One part keeps a fuse's striker spring compressed for years, then lets go when the fuse blows and current is forced through it. It acts in a straight line between two brass pieces. The first has its rear face at the datum; the second has a seat facing the other way, 115.5 mm ahead. Each has a 0.6 mm hole on the axis, and the seat is 1.5 mm across. The pull is a steady 79 N.

In normal service it carries about 0.3 A. On firing it must part before the nichrome wire in series with it, which is 0.6 mm thick. It can be threaded only from the front, and its rear end has to be secured with the spring already compressed. 30,000 a year are needed.

Strength and quick melting pull opposite ways: the wire must be thin enough to part first, yet hold 79 N. Half-hard 301 stainless, 0.5 mm thick, does both. Its section is 0.196 mm², so the stress is 400 MPa. The nichrome has 0.283 mm², 44% more, so this wire should go first; a firing test must confirm it.

A hook or a bend would add bending stress, so the wire is straight with a cold-formed head at each end, 1 mm across and 0.3 mm high. Each head bears on the ring round a 0.6 mm hole, 0.50 mm², at about 160 MPa.

The front head is formed when the wire is cut. The rear end is left 1.2 mm long, the volume of the second head, and is upset once the wire is threaded and the spring pressed down.

CAD program (build123d, mm):

```python
"""Holding wire. Straight, with a cold-formed head at each end; the inner head is upset once the spring is compressed."""

from math import radians, sin
from build123d import *

CONTACT_L = 33
BODY_L = 442
CAP_T = 1
NOSE_R = 5
NOSE_ANGLE = 70
PIN_T = 0.7
PIN_SUNK = 0.5
HOUSING_T = 0.5
SPRING_L = 72
SEAT_L = 7.5
RECESS_L = 4.5
WASHER_T = 1
BUSH_L = 15
BUSH_SOCKET_L = 6
RELEASE_L = 30
WIRE_D = 0.5
HEAD_D = 1
HEAD_L = 0.3
NOSE_L = NOSE_R * sin(radians(NOSE_ANGLE))
LID_AT = BODY_L / 2 + CONTACT_L - NOSE_L + NOSE_R - CAP_T
PIN_AT = LID_AT - PIN_SUNK
SEAT_AT = PIN_AT - PIN_T - SEAT_L
SPRING_AT = SEAT_AT - SPRING_L
BUSH_AT = SPRING_AT - WASHER_T - HOUSING_T
RELEASE_AT = BUSH_AT - BUSH_L + BUSH_SOCKET_L - RELEASE_L
WIRE_L = SEAT_AT + SEAT_L - RECESS_L - RELEASE_AT
fitted = True

tail = 0 if fitted else HEAD_L * (HEAD_D / WIRE_D) ** 2
with BuildPart() as holding:
    with BuildSketch(Plane.XY.offset(-tail)):
        Circle(WIRE_D / 2)
    extrude(amount=tail + WIRE_L)
    for z in (WIRE_L, -HEAD_L) if fitted else (WIRE_L,):
        with BuildSketch(Plane.XY.offset(z)):
            Circle(HEAD_D / 2)
        extrude(amount=HEAD_L)

result = holding.part
```
